Design the first link of a robot thumb, which bends on a swinging carrier and carries two more links. Datum: its contact line with the carrier, z along the thumb, +y the back.

- Both joints roll on radius 5 mm and bend 0 to 80°. The second contact line is at z = 39, parallel.
- The carrier's face has tooth gaps 6.4 mm wide at 8° and 38° round the arc; the next link has 6 mm teeth at the same angles.
- Tendon, 0.8 mm, at x = 0: it crosses the first joint at y = −16 and the second at y = −8. Pull 29 N, 71 N at peak.
- Two elastic cords, 2 mm slack and 1.6 mm fitted, at x = ±4.6, y = 1.5 at both joints. They must slide through.
- Four sensor wires pass both contact lines at their middle.
- Links must stop each other at both ends of the bend.
- Dry, indoors; 10 a year.

At 16 mm from the joint, 29 N of tendon make 460 N mm. That lever sets the link's depth: 19.5 mm on the palm side of the contact line and 3.5 mm behind it.

Seen from the side the link is a trapezoid. Each end starts as a flat shoulder, which stops extension, goes on as the 5 mm rolling arc, and ends in a face leaning back 40°. Two such faces meet at 80° and stop the bend. About 9 mm of palm-side crest remain between them, before its corners are rounded.

The tendon's channel slopes from the deep crossing to the shallow one and leaves over lips of 2 mm radius, which keep it from bending sharply. The elastics get 1.2 mm lips.

At the first joint one lip isn't enough below about 48° of bend. The channel climbs 24° toward the back, so there the taut tendon lifts off its lip and bears on the opposite edge of the mouth, toward the back; with the thumb straight it turns by over 20° on it. Left sharp, that edge would wear the tendon, so it is rounded to 2 mm as well.

PA12 powder printing makes these crossing channels without a tool. The piece lies on its side, so the rolling faces have no steps. A 1.4 mm hole in each cheek lets powder out of the long elastic channels.

The part in CadQuery (millimetres):

```python
"""Thumb base link."""

import math
import cadquery as cq

DIGIT_W, BACK, BACK_R, PALM_R, EDGE_R = 16, 3.5, 3.5, 5, 1.8
ROLL_R = 5
ROLL_TEETH, TOOTH_W = (8, 38), 6  # teeth at these angles on the rolling faces keep a joint from skidding
TOOTH, TOOTH_GAP = [(4.7, 7), (5.1, 7), (5.5, 5.5), (5.9, 2.5)], [(3.9, 8.5), (6, 8.5)]  # radius and half angle along a flank
LIGAMENT_D = 1.6
LIGAMENT_HOLE, LIGAMENT_X = 2, 4.6
LIGAMENT_LIP, LIP_SETBACK = 1.2, 1
TENDON_D, TENDON_HOLE, TENDON_LIP = 0.8, 1.6, 2  # braided polyethylene line of 600 N; the thumb's tendon takes 71 N at most
LIGAMENT_BEND, TENDON_BEND, TENDON_AXIS = LIGAMENT_LIP + LIGAMENT_D / 2, TENDON_LIP + TENDON_D / 2, TENDON_LIP + TENDON_HOLE / 2
LEAD_HOLE = 2.8  # for the sensor's four wires
VENT_D, VENT_Y, VENT_SETBACK = 1.4, -1, 3.5  # a hole in each cheek lets the powder out of the ligament's channel
SWING, SPRING = 80, 1.5
BASE_ARM, MIDDLE_ARM = 16, 8
LENGTH, CREST = 39, 19.5
SLIP = 0.2


def sin(degrees):
    return math.sin(math.radians(degrees))


def cos(degrees):
    return math.cos(math.radians(degrees))


def tan(degrees):
    return math.tan(math.radians(degrees))


def rod(a, b, d):
    """A boss or a hole from a to b."""
    way = cq.Vector(b) - cq.Vector(a)
    return cq.Workplane(cq.Plane(origin=a, normal=way)).circle(d / 2).extrude(way.Length)


def slot_x(corners, width):
    """An outline in (y, z) over a width about the middle."""
    return cq.Workplane("YZ", origin=(-width / 2, 0, 0)).polyline(corners).close().extrude(width)


def wedge(depth):
    """How far a joint's wedge face lies behind its contact line, at that depth."""
    return (depth - ROLL_R * tan(SWING / 4)) * tan(SWING / 2)


def tendon_lip(arm, z, way):
    """The centre of the round lip over which the tendon leaves a link. The link lies toward way from its contact line at z."""
    depth = arm + TENDON_BEND
    return cq.Vector(0, -depth, z + way * wedge(depth))


def ligament_lip(x, z, way):
    return cq.Vector(x, SPRING - LIGAMENT_BEND, z + way * LIP_SETBACK)


def over(lip, radius, angle=0):
    """A point round a lip, at an angle from +y toward +z."""
    return lip + cq.Vector(0, cos(angle), sin(angle)) * radius


def slope(a, b):
    """The angle round a lip at which a cord leaves it, if it runs along the line from a to b."""
    return math.degrees(math.atan2(a.y - b.y, b.z - a.z))


def ligament_mouth(x, z, way):
    return over(ligament_lip(x, z, way), LIGAMENT_LIP + LIGAMENT_HOLE / 2)


def rolling_arc(z, way):
    """Three points along a link's rolling arc, from the shoulder to the wedge."""
    return [(-ROLL_R * sin(a), z + way * ROLL_R * (1 - cos(a))) for a in (0, SWING / 4, SWING / 2)]


def bent_channel(lip, radius, d, angles):
    """A channel's turn round a lip of that radius."""
    start = min(angles)
    return (
        cq.Workplane(cq.Plane(origin=lip, xDir=(1, 0, 0), normal=(0, -sin(start), cos(start))))
        .pushPoints([(0, radius + d / 2)])
        .slot2D(d + 0.2, d + 0.1)
        .revolve(max(angles) - start, (0, 0, 0), (1, 0, 0))
    )


def dress_end(piece, z, way):
    """Gives a link's near end its teeth, or its far end their gaps; rounds the ligaments' lips, and opens the lead's channel toward the palm."""
    for angle in ROLL_TEETH:
        flank = TOOTH if way > 0 else TOOTH_GAP
        corners = [(r, angle - half) for r, half in flank] + [(r, angle + half) for r, half in reversed(flank)]
        outline = [(-r * sin(a), z + way * (ROLL_R - r * cos(a))) for r, a in corners]
        if way < 0:
            piece = piece.cut(slot_x(outline, TOOTH_W + 2 * SLIP))
        else:
            piece = piece.union(slot_x(outline, TOOTH_W))
    for x in (-LIGAMENT_X, LIGAMENT_X):
        piece = piece.cut(bent_channel(ligament_lip(x, z, way), LIGAMENT_LIP, LIGAMENT_HOLE, (0, -way * 80)))
    lead = [(1, z - way), (1, z + way * 8), (-1.5, z + way * 8), (-3, z + way * 4), (-7, z - way)]
    return piece.cut(slot_x(lead, LEAD_HOLE + 0.2))


def channel(a, b, d, past=2):
    """A hole through a and b that runs out past both."""
    step = (b - a).normalized() * past
    return rod(a - step, b + step, d)


def digit_bar(z0, z1, crest):
    """The rounded section of a digit."""
    return (
        cq.Workplane("XY", origin=(0, (BACK - crest) / 2, z0))
        .rect(DIGIT_W, BACK + crest)
        .extrude(z1 - z0)
        .edges("|Z and >Y")
        .fillet(BACK_R)
        .edges("|Z and <Y")
        .fillet(PALM_R)
    )


near, far = rolling_arc(0, 1), rolling_arc(LENGTH, -1)
piece = (
    cq.Workplane("YZ", origin=(-DIGIT_W / 2, 0, 0))
    .moveTo(BACK, 0)
    .lineTo(*near[0])
    .threePointArc(near[1], near[2])
    .lineTo(-CREST, wedge(CREST))
    .lineTo(-CREST, LENGTH - wedge(CREST))
    .lineTo(*far[2])
    .threePointArc(far[1], far[0])
    .lineTo(BACK, LENGTH)
    .close()
    .extrude(DIGIT_W)
    .edges("|X and <Y")
    .fillet(8)
)
# The edges of the link's two cheeks, but for those along its back.
piece = piece.faces("|X").edges("not >Y").fillet(EDGE_R)
piece = piece.intersect(digit_bar(-1, LENGTH + 1, CREST + 0.3))

for x in (-LIGAMENT_X, LIGAMENT_X):
    end = ligament_mouth(x, LENGTH, -1)
    piece = piece.cut(channel(ligament_mouth(x, 0, 1), end, LIGAMENT_HOLE))
    piece = piece.cut(rod((x, end.y, LENGTH - VENT_SETBACK), (2 * x, VENT_Y, LENGTH - VENT_SETBACK), VENT_D))
piece = dress_end(piece, 0, 1)
piece = dress_end(piece, LENGTH, -1)
piece = piece.cut(rod((0, 0, 0), (0, 0, LENGTH), LEAD_HOLE))

lips = tendon_lip(BASE_ARM, 0, 1), tendon_lip(MIDDLE_ARM, LENGTH, -1)
start, end = [over(lip, TENDON_AXIS, slope(*lips)) for lip in lips]
piece = piece.cut(channel(start + (start - end) * 0.5, end, TENDON_HOLE, 0.2))
piece = piece.cut(bent_channel(lips[0], TENDON_LIP, TENDON_HOLE, (slope(*lips), -60)))
# Near straight, the tendon bears on the mouth's other edge, toward the back. This turn rounds it, and starts just inside the channel, so that it leaves no step.
brow = over(lips[0], 2 * TENDON_LIP + TENDON_HOLE - 0.02, slope(*lips))
piece = piece.cut(bent_channel(brow, TENDON_LIP + 0.05, TENDON_HOLE - 0.4, (180 + slope(*lips), 210)))
lip = lips[1]
piece = piece.cut(bent_channel(lip, TENDON_LIP, TENDON_HOLE, (slope(*lips), 60)))
piece = piece.cut(rod((0, lip.y + TENDON_AXIS, lip.z), (0, lip.y + TENDON_AXIS, LENGTH), TENDON_HOLE))

result = piece
```
